Each lift post of a field rover stands on a foot that pins it to the side frame. One design must serve all four corners, facing the same way everywhere; 200 a year.

Origin: where the horizontal pin's axis crosses the post's axis. x runs along the pin.

- Post: a 16 mm rod with an M8 end, 14 mm long; its shoulder rests at 48 mm up.
- Pin: 8 mm, clamping with 6 kN.
- Right-hand corners: the frame's face is at x = -21.
- Left-hand corners: a 16 mm standoff ends at x = 9, and the frame's face is at x = 21.
- A loose sleeve, 12 mm across and 13.95 long, sits on the pin from x = -9.
- Load: 5.1 N m sideways at the rod's shoulder, and up to 152 N along the post.
- The post must be set upright before the pin is tightened.
- Outdoors, wet and muddy.

I mill the foot from a 6061 block, 30 wide. Its side profile is cut in one setting, with 4.5 mm inside radii for the cutter.

A slot 14 wide, reaching 26 above the pin's axis, takes the sleeve and leaves a 12 mm leg toward x = -21 and a 4 mm leg ending at x = 9. The sleeve lets the pin clamp hard without bending the thin leg. On the 16 mm standoff, the smaller of the two seats, the clamp resists tilting with 6,000 x 8 = 48 N m, far over the load.

The bottom is rounded at 15 mm about the pin, so the foot can turn while the post is set upright. Above the slot, 22 mm of metal carries the M8 thread, more than the rod's 14 mm end needs, and a 28 mm boss gives the shoulder a flat seat at 48.

A lip, 10 thick, reaches to x = 20.5, which clears the left-hand frame by 0.5.

The model, in CadQuery:

```python
"""Clevis."""

import cadquery as cq

CLEVIS_W, CLEVIS_TOP, CLEVIS_BOSS_D, CLEVIS_BOSS_TOP = 30, 42, 28, 48
CLEVIS_BACK, FORK_FROM, FORK_TO, CLEVIS_FRONT, FORK_TOP, LIP_TO, LIP_T = -21, -9, 5, 9, 26, 20.5, 10


def clevis_side():
    low, lip = -CLEVIS_W, CLEVIS_TOP - LIP_T
    return [(CLEVIS_BACK, low), (FORK_FROM, low), (FORK_FROM, FORK_TOP), (FORK_TO, FORK_TOP), (FORK_TO, low), (CLEVIS_FRONT, low), (CLEVIS_FRONT, lip),
            (LIP_TO, lip), (LIP_TO, CLEVIS_TOP), (CLEVIS_BACK, CLEVIS_TOP)]


# end view, rounded at the bottom
end = (
    cq.Workplane("YZ")
    .moveTo(-CLEVIS_W / 2, CLEVIS_BOSS_TOP)
    .lineTo(-CLEVIS_W / 2, 0)
    .threePointArc((0, -CLEVIS_W / 2), (CLEVIS_W / 2, 0))
    .lineTo(CLEVIS_W / 2, CLEVIS_BOSS_TOP)
    .close()
    .extrude(CLEVIS_W, both=True)
)

clevis = (
    cq.Workplane("XZ")
    .polyline(clevis_side())
    .close()
    .extrude(CLEVIS_W, both=True)
    .edges("|Y")
    .filter(lambda e: FORK_TOP - 1 < e.Center().z < CLEVIS_TOP - 1 and e.Center().x < LIP_TO - 1)
    .fillet(4.5)  # inside radii
    .intersect(end)
)

boss = cq.Workplane("XY", origin=(0, 0, CLEVIS_TOP)).circle(CLEVIS_BOSS_D / 2).extrude(CLEVIS_BOSS_TOP - CLEVIS_TOP)
bore = cq.Workplane("XY", origin=(0, 0, FORK_TOP - 1)).circle(8 / 2).extrude(CLEVIS_BOSS_TOP - FORK_TOP + 1)
pin_hole = cq.Workplane("YZ", origin=(CLEVIS_BACK, 0, 0)).circle(8.1 / 2).extrude(CLEVIS_FRONT - CLEVIS_BACK)

result = clevis.union(boss).cut(bore).cut(pin_hole)
```
